The rear tube of our actuator needs a cap that also forms the second lip of a ring slot. Two nuts slide in that slot and carry switch mounts. Measure z rearward from the actuator body's rear face, on the tube's axis.

The tube ends at z=22.4 with a lip of 10.3 mm inner and 11.8 mm outer radius. Inside it, a neck 13.4 mm across reaches z=28.3 and has a well 10 mm across with its floor at z=25.3. A 2.9 mm tapping screw, head 5.5 mm across and 2.4 mm high, enters that floor on the axis.

The nuts are 7.6 mm long, centred at z=24.2, with outer faces at 10.3 mm radius. Their M3 screws pass outward and pull them against both lips. The switch mounts rest on an 11.8 mm radius up to z=28.4 and clear 12.6 mm beyond.

Stay below z=34. Indoor use to 60 °C; 20,000 a year.

What the slot needs is a second lip that matches the tube's, held square by one screw. A shallow cup does that, injection-moulded in PBT-GF30.

The lip is 1.5 mm thick, with the tube's radii, so each nut and switch mount pinches both lips alike. It starts at z=26.0. That leaves a slot 3.6 mm wide for the 3 mm screws, with the nuts captive behind it.

A 9.8 mm spigot drops into the 10 mm well and centres the cup. It meets the well's floor, so the screw's pull doesn't close the slot. The screw head sits in a 6.4 mm counterbore on 1.3 mm of resin, and its top ends 2 mm below the rear face.

Behind the lip a band grows to 24.8 mm across, which keeps 0.2 mm from the switch mounts. Its rear edge is serrated with 120 fine gaps. The cup ends at z=31.

The part in build123d (millimetres):

```python
"""End cover. A cup whose lip faces the tube across the ring slot; its heights count from the actuator body's rear face."""

import math
from build123d import *

mould_draft = 0.6
edge = 0.4
lead = 0.3
m3_clear = 3.3
flange_t = 5.5
tube_d, tube_len, tube_wall = 24, 22.4, 1.5
slot_w = 3.6
cap_d, band_from, unit_len = 24.8, 28.6, 31
teeth, tooth_depth, tooth_len, tooth_gap = 120, 0.45, 1.2, 0.4
track_depth = 2.3
well_d = 10
well_depth = 3
cap_fit, cap_seat, cap_bore = 0.2, 1.3, 6.4
lip_r = round(tube_d / 2 - (tube_len - flange_t) * math.tan(math.radians(mould_draft)), 2)
track_r = lip_r - tube_wall
cap_from, neck_to = tube_len + slot_w, tube_len + slot_w + track_depth
well_z = neck_to - well_depth


def outline(points, plane=Plane.XZ):
    """A closed outline. On the default plane its points are (radius, z); a third number rounds that corner."""
    with BuildSketch(plane) as sketch:
        with BuildLine():
            Polyline(*[p[:2] for p in points], close=True)
        make_face()
        for u, v, radius in [p for p in points if len(p) == 3]:
            fillet(sketch.vertices().sort_by_distance((u, v, 0))[0], radius)
    return sketch.sketch


with BuildPart() as cap:
    rim, spigot, seat = cap_d / 2, (well_d - cap_fit) / 2, well_z + cap_seat
    inside = [(m3_clear / 2, well_z), (spigot - lead, well_z), (spigot, well_z + lead), (spigot, neck_to, lead), (track_r, neck_to, edge), (track_r, cap_from)]
    outside = [(lip_r, cap_from), (lip_r, band_from), (rim, band_from), (rim - 0.05, unit_len)]
    counterbore = [(cap_bore / 2 + 0.05, unit_len), (cap_bore / 2, seat, lead), (m3_clear / 2, seat)]
    revolve(outline(inside + outside + counterbore), Axis.Z)
    # Serrated rim
    with BuildPart(mode=Mode.PRIVATE) as gap:
        with BuildSketch(Plane.YZ.offset(rim - tooth_len)):
            with Locations((0, unit_len)):
                Polygon((-tooth_gap / 2, 0), (-tooth_gap / 4, -tooth_depth), (tooth_gap / 4, -tooth_depth), (tooth_gap / 2, 0), align=None)
        extrude(amount=2 * tooth_len)
    with PolarLocations(0, teeth):
        add(gap.part, mode=Mode.SUBTRACT)

result = cap.part
```
